This part joins a servo motor to its machine and carries the fixed bearing. 5,000 a year. Stations run rearward from the machine's face.

- Machine: bore 110 H7, 4 deep; four M10 screws on a 165 circle, put in from the motor side with 18 mm washers.
- Motor housing: end face at 16, bore 128 H7, 9 deep, to be sealed; M6 threads at 56.5 across and 43.5 up or down.
- Ball bearing 62 × 16, front face at 12, held both ways.
- Shaft seal 47 × 7, its back at 8.5, replaced from the front.
- Shaft 30 mm; its retaining ring, about 41 across when opened, is fitted from the front against the bearing.
- A wide hub may seat on the shaft's shoulder at station 0 and must turn freely.
- Bearing load 1,230 N radial and 460 N forward; torque 43 N m.
- Coolant outside; 110 °C.

Many seats on one thin, ribbed body, 5,000 times a year, suit a die casting in A380, turned from both sides.

The M10 washers reach 67.3 mm across and 67.3 mm up, so the plate is 140 square. Pockets 10 deep leave 4 mm walls and sink the M6 heads below the mounting face. Eight ribs tie the bearing hub to the housing pilot.

The bearing sits against a shoulder, which takes the 460 N; a retaining ring in a 65 mm groove holds it from behind. The hub is 73 across, leaving 4 mm outside that groove. A 43 mm throat passes the opened shaft ring.

Web and seal boss lie 1.5 behind the face, clear of a wide hub. The 110 j6 spigot has a band of only 0.022, so it is ground, with an undercut for the wheel. The 7 mm rear pilot carries an O-ring groove 1.6 deep, which squeezes a 2 mm cord by 20%. Cut edges are broken 0.4 for the fitter's hands.

The part in build123d (millimetres):

```python
"""Front flange."""

import math
from build123d import *

STOCK = 0.5  # left on cast faces that are machined
LEAD_IN = 0.5
PILOT_PLAY = 0.03  # on the diameter
GROOVE_W = 2.7
GROOVE_DEPTH = 1.6
GROOVE_AT = 1.8
PILOT_L = 7
CLEARANCE = {3: 3.4, 4: 4.5, 6: 6.6}
FLANGE, FLANGE_CORNER, FLANGE_T, FLANGE_BLEND = 140, 12, 14, 1.5
MOUNT_CIRCLE, MOUNT_HOLE = 165, 11
SPOT_FACE_D, SPOT_FACE_DEPTH = 18.5, 0.3  # for an ISO 4762 M10 screw on an ISO 7092 washer
SPIGOT_D, SPIGOT_L = 110, 3.5
UNDERCUT_L, UNDERCUT_DEPTH = 1, 0.2  # the wheel's run-out at the root of the ground spigot
EDGE_BREAK = 0.4  # on the cut edges that the fitter's hand meets
WEB_T, POCKET_DEPTH, RIB_T, RIB_TOP = 4, 10, 3, 19
FACE_RECESS = 1.5  # web, seal boss and seal lie behind the shaft's shoulder, clear of any hub that seats on it
SEAL_D, SEAL_W = 47, 7  # DIN 3760 lip seal 30 x 47 x 7
SEAL_FLOOR = FACE_RECESS + SEAL_W
THROAT_D, RELIEF_D, RELIEF_AT = 43, 56, 10.5  # the throat passes the opened shaft ring
FRONT_BEARING, FRONT_BEARING_AT = (30, 62, 16), 12  # 6206
HUB_D, HUB_END = 73, 35
BORE_RING_D = 65
BORE_GROOVE_W = 2.15
BOSS_D = 16.5
HOUSING_AT = 16
BAND, BAND_HALF = 69.5, 24
STEP, STEP_FROM, STEP_TO = 64, 32, 42
CORNER_X, CORNER_Y, CORNER_BOSS, CORNER_ROOT = 56.5, 43.5, 5.5, 52.3
CORNER_SCREWS = [(i * CORNER_X, j * CORNER_Y) for i in (1, -1) for j in (1, -1)]
END_BORE = 128
FRONT_BEARING_END = FRONT_BEARING_AT + FRONT_BEARING[2]
UP = (Align.CENTER, Align.CENTER, Align.MIN)


def outline(points, plane=Plane.XY):
    """A face through corners (u, v) or (u, v, radius)."""
    if sum(a[0] * b[1] - b[0] * a[1] for a, b in zip(points, points[1:] + points[:1])) < 0:
        points = points[::-1]
    with BuildSketch() as sketch:
        Polygon(*[p[:2] for p in points], align=None)
        for p in points:
            if len(p) > 2:
                fillet(sketch.vertices().sort_by_distance((p[0], p[1], 0))[0], p[2])
    return plane * sketch.sketch.face()


def section(points):
    """A half section (radius, z), to be revolved about Z."""
    return outline(points, Plane.XZ)


def both_sides(half):
    """Corners above the u axis, and their mirror image below it."""
    return half + [(p[0], -p[1], *p[2:]) for p in half[::-1]]


def four_ways(quarter):
    return both_sides(quarter + [(-p[0], *p[1:]) for p in quarter[::-1]])


def lean(depth, degrees):
    return depth * math.tan(math.radians(degrees))


def polar(radius, degrees):
    return radius * math.cos(math.radians(degrees)), radius * math.sin(math.radians(degrees))


def drafted(face, height, degrees, edge=0):
    """A block that rises along Z from a face, with drafted sides and, if asked, a rounded top edge."""
    with BuildPart() as block:
        extrude(face, amount=height, dir=(0, 0, 1))
        draft(block.faces().filter_by(Plane.XY, reverse=True), Plane.XY.offset(face.center().Z), degrees)
        if edge:
            fillet(block.edges().group_by(Axis.Z)[-1], edge)
    return block.part


def pilot(diameter, seat, way, length=PILOT_L):
    """Outline of a pilot with its O-ring groove and lead-in, from its tip to its seat."""
    r, floor = (diameter - PILOT_PLAY) / 2, diameter / 2 - GROOVE_DEPTH
    steps = [(r - LEAD_IN, length), (r, length - LEAD_IN), (r, GROOVE_AT + GROOVE_W), (floor, GROOVE_AT + GROOVE_W), (floor, GROOVE_AT), (r, GROOVE_AT), (r, 0)]
    return [(radius, seat + way * z) for radius, z in steps]


RIBBED = four_ways([
    (BAND, BAND_HALF, 1), (STEP, STEP_FROM, 2), (STEP, STEP_TO - 1, 0.6), (CORNER_X + CORNER_BOSS, STEP_TO, 1.6), (CORNER_X + CORNER_BOSS, CORNER_Y + CORNER_BOSS, 5),
    (CORNER_ROOT, CORNER_Y + CORNER_BOSS, 2), (STEP_TO, STEP, 1), (STEP_FROM, STEP, 2), (BAND_HALF, BAND, 1)])
FLANGE_FACE = [(SPIGOT_D / 2 - LEAD_IN, -SPIGOT_L), (SPIGOT_D / 2, LEAD_IN - SPIGOT_L), (SPIGOT_D / 2, -UNDERCUT_L),
               (SPIGOT_D / 2 - UNDERCUT_DEPTH, lean(UNDERCUT_DEPTH, 60) - UNDERCUT_L), (SPIGOT_D / 2 - UNDERCUT_DEPTH, 0)]
SPIGOT_BORE = SPIGOT_D / 2 - WEB_T + 0.5  # radius at its mouth, as cast
SPIGOT_MOUTH = [(SPIGOT_BORE + EDGE_BREAK, -SPIGOT_L), (SPIGOT_BORE - EDGE_BREAK, 2 * EDGE_BREAK - SPIGOT_L)]
FLANGE_PILOT = pilot(END_BORE, HOUSING_AT, 1)
SEAL_BORE = [(SEAL_D / 2 + LEAD_IN, FACE_RECESS), (SEAL_D / 2, FACE_RECESS + 1), (SEAL_D / 2, SEAL_FLOOR)]
FRONT_SEAT = [(FRONT_BEARING[1] / 2 + LEAD_IN, HUB_END), (FRONT_BEARING[1] / 2, HUB_END - 1), (FRONT_BEARING[1] / 2, FRONT_BEARING_AT),
              (RELIEF_D / 2, FRONT_BEARING_AT), (RELIEF_D / 2, RELIEF_AT), (THROAT_D / 2, RELIEF_AT), (THROAT_D / 2, SEAL_FLOOR - 1)]
MOUNT_HOLES = [polar(MOUNT_CIRCLE / 2, 45 + 90 * k) for k in range(4)]


def flange_casting():
    spigot, hub, seat, seal, rim = SPIGOT_D / 2, HUB_D / 2, FRONT_BEARING[1] / 2, SEAL_D / 2, END_BORE / 2
    face, top, tip, web = -STOCK, HOUSING_AT + STOCK, HOUSING_AT + PILOT_L + STOCK, FACE_RECESS + WEB_T
    with BuildPart() as flange:
        with BuildSketch(Plane.XY.offset(face)):
            Rectangle(FLANGE + 10, FLANGE + 10)
        extrude(amount=FLANGE_T + STOCK)
        extrude(outline(RIBBED, Plane.XY.offset(FLANGE_T)), amount=top - FLANGE_T)
        fillet(flange.faces().filter_by(Plane.XY).sort_by(Axis.Z)[1].inner_wires()[0].edges(), FLANGE_BLEND)
        with BuildSketch(Plane.XY.offset(face)):
            RectangleRounded(FLANGE + 0.1, FLANGE + 0.1, FLANGE_CORNER)
        extrude(amount=top + 1, taper=1, mode=Mode.INTERSECT)
        with Locations((0, 0, face)):
            Cylinder(rim - 3, top + 1, align=UP, mode=Mode.SUBTRACT)
        # spigot, web, seal boss, bearing hub and pilot
        revolve(section([
            (THROAT_D / 2 - 0.6, SEAL_FLOOR - STOCK), (seal - 0.9, SEAL_FLOOR - STOCK), (seal - 0.4, FACE_RECESS), (seal + WEB_T, FACE_RECESS), (seal + WEB_T + 0.5, 6.5, 1.5), (hub - 5, 6.5, 1.5), (hub - 4.5, FACE_RECESS, 1),
            (spigot - WEB_T, FACE_RECESS, 1), (SPIGOT_BORE, -SPIGOT_L - STOCK), (spigot + 0.4, -SPIGOT_L - STOCK), (spigot + 0.7, face), (rim - 2, face), (rim - 2, top),
            (rim + 0.8, top), (rim + 0.4, tip), (rim - 4.6, tip), (rim - 5.1, top - 1, 2), (spigot + 0.9, POCKET_DEPTH + 2, 2), (spigot + 0.5, web, 2),
            (hub + 1.1, web, 2), (hub, HUB_END + STOCK), (seat - 0.3, HUB_END + STOCK),
            (seat - 1.1, FRONT_BEARING_AT + STOCK), (RELIEF_D / 2 - 0.4, FRONT_BEARING_AT + STOCK), (RELIEF_D / 2 - 0.6, RELIEF_AT + STOCK), (THROAT_D / 2 - 0.3, RELIEF_AT + STOCK)]), Axis.Z)
        # ribs from hub to pilot
        for k in range(8):
            rib = outline([(-RIB_T / 2 - 0.4, web - 1), (RIB_T / 2 + 0.4, web - 1), (RIB_T / 2 - 0.3, RIB_TOP), (0.3 - RIB_T / 2, RIB_TOP)], Plane.YZ.offset(hub - 1))
            extrude(rib.rotate(Axis.Z, 22.5 + 45 * k), amount=rim - 3 - hub)
        # pockets that keep the plate's walls even and take the heads of the corner screws
        with BuildSketch(Plane.XY.offset(face), mode=Mode.PRIVATE) as pockets:
            RectangleRounded(FLANGE - 2 * WEB_T, FLANGE - 2 * WEB_T, FLANGE_CORNER - WEB_T)
            Circle(spigot + WEB_T, mode=Mode.SUBTRACT)
            with Locations(*MOUNT_HOLES):
                Circle(BOSS_D / 2, mode=Mode.SUBTRACT)
            with PolarLocations(MOUNT_CIRCLE / 2 - 10, 8, 45):
                Rectangle(BOSS_D + 20, WEB_T, mode=Mode.SUBTRACT)
            fillet(pockets.vertices(), 1.6)
        for pocket in pockets.sketch.faces():
            add(drafted(pocket, POCKET_DEPTH + STOCK, 3, 0.6), mode=Mode.SUBTRACT)
        with Locations(*[(x, y, face) for x, y in MOUNT_HOLES]):
            Cone(MOUNT_HOLE / 2 - 0.25, MOUNT_HOLE / 2 - 0.95, FLANGE_T + STOCK, align=UP, mode=Mode.SUBTRACT)
    return flange.part


def faces_at(part, z):
    return part.faces().filter_by(Plane.XY).filter_by_position(Axis.Z, z - 0.01, z + 0.01)


def open_edges(flange):
    """The mounting face's rim, pockets and holes, and the holes' other ends."""
    face = faces_at(flange, 0)[0]
    mouths = [wire for wire in face.inner_wires() if wire.bounding_box().size.X < SPIGOT_D / 2]
    mouths += [spot.inner_wires()[0] for spot in faces_at(flange, FLANGE_T - SPOT_FACE_DEPTH)]
    return [edge for wire in (face.outer_wire(), *mouths) for edge in wire.edges()]


far, tip = FLANGE, HOUSING_AT + PILOT_L
with BuildPart() as flange:
    add(flange_casting())
    revolve(section([(0, SPIGOT_MOUTH[-1][1]), *SPIGOT_MOUTH[::-1], *FLANGE_FACE, (far, 0), (far, -10), (0, -10)]), Axis.Z, mode=Mode.SUBTRACT)
    revolve(section([(0, HUB_END), (HUB_D / 2 + 5, HUB_END), (HUB_D / 2 + 5, tip), *FLANGE_PILOT, (far, HOUSING_AT), (far, 40), (0, 40)]), Axis.Z, mode=Mode.SUBTRACT)
    revolve(section([(0, FACE_RECESS), *SEAL_BORE, (0, SEAL_FLOOR)]), Axis.Z, mode=Mode.SUBTRACT)
    revolve(section([(0, HUB_END), *FRONT_SEAT, (0, SEAL_FLOOR - 1)]), Axis.Z, mode=Mode.SUBTRACT)
    with Locations((0, 0, FRONT_BEARING_END)):
        Cylinder(BORE_RING_D / 2, BORE_GROOVE_W, align=UP, mode=Mode.SUBTRACT)
    with Locations(*MOUNT_HOLES):
        Hole(MOUNT_HOLE / 2)
        with Locations((0, 0, FLANGE_T - SPOT_FACE_DEPTH)):
            Cylinder(SPOT_FACE_D / 2, HOUSING_AT, align=UP, mode=Mode.SUBTRACT)
    with Locations(*CORNER_SCREWS):
        Hole(CLEARANCE[6] / 2)
    chamfer(open_edges(flange.part), EDGE_BREAK)

result = flange.part
```
